A hand lever clamps a robot's tool changer. Its cam pushes a sliding jaw through a stack of disc springs, and this part stands between cam and springs. Measure from the floor of the jaw's cup, positive toward the cam.

- Cup: 10.2 mm bore, 5.7 deep. A 4 mm hole runs on through the floor to the jaw's front face at −2.0.
- A return spring presses on that front face and must not be touched.
- Disc springs: 10 outside, 4.2 bore; the stack is 4.35 long free, 3.85 clamped, 3.6 flat.
- Cam: 4 mm radius, 11.3 wide, its surface at 6.15 when clamped. Its line of contact wanders from 1.0 mm on one side of the centre to 1.7 on the other.
- Force when clamped: 680 to 1,130 N, with sliding at every tool change.
- 300 a year.

The cam touches along a line, so surface pressure decides the material. With 1,130 N over about 9.4 mm on a 4 mm radius, the contact stress is roughly 1,040 MPa. Soft steel would groove, so the shoe is turned from O1, hardened, and ground on its face.

The head is 10.06 mm across, 0.14 under the cup, and 2.3 thick. With the springs free, 1.35 mm of it is still inside the cup. With them flat it still stands 0.2 proud, so the cam never lands on the jaw.

Because the contact wanders off centre, the head alone could tip. A 3.86 mm stem runs through the discs into the 4 mm hole, which guides the shoe at a second place. The cup keeps the discs centred: they have 0.1 mm a side in it, and 0.17 round the stem. The stem ends at −1.65. Even with the springs flat it stays 0.1 mm behind the jaw's front face, clear of the return spring.

CAD program (CadQuery, mm):

```python
"""Cam shoe."""

import math
import cadquery as cq

PIVOT_R = 42.5
PIVOT_ANGLE = 12
CAM_R = 4
CAM_THROW = 2.2
PAST_CENTRE = 15
JAW_FRONT = 27.3
DISC, DISC_FREE_H, DISC_PAIRS, DISC_SQUEEZE = (10, 4.2, 0.6), 0.85, 3, 0.5  # DIN 2093: outside, bore, thickness; nested pairs in series
SHOE_T = 2.3
SHOE_STEM_D = 4
SHOE_PLAY = 0.14


def polar(radius, angle):
    return radius * math.cos(math.radians(angle)), radius * math.sin(math.radians(angle))


PIVOT = polar(PIVOT_R, PIVOT_ANGLE)
SHOE_BACK = PIVOT[0] - CAM_R - CAM_THROW * math.cos(math.radians(PAST_CENTRE))
DISCS_L = DISC_PAIRS * (DISC_FREE_H + DISC[2]) - DISC_SQUEEZE
DISCS_SPARE = DISCS_L - 2 * DISC_PAIRS * DISC[2]  # until they are flat
CUP_D, CUP_FLOOR = DISC[0] + 0.2, SHOE_BACK - SHOE_T - DISCS_L
STEM_END = JAW_FRONT + DISCS_SPARE + 0.1 - CUP_FLOOR

shoe = (
    cq.Workplane("XY", origin=(0, 0, DISCS_L))
    .circle((CUP_D - SHOE_PLAY) / 2)
    .extrude(SHOE_T)
    .edges("%CIRCLE")
    .chamfer(0.2)
    .faces("<Z")
    .workplane()
    .circle((SHOE_STEM_D - SHOE_PLAY) / 2)
    .extrude(DISCS_L - STEM_END)
    .faces("<Z")
    .edges()
    .chamfer(0.3)
)

result = shoe
```
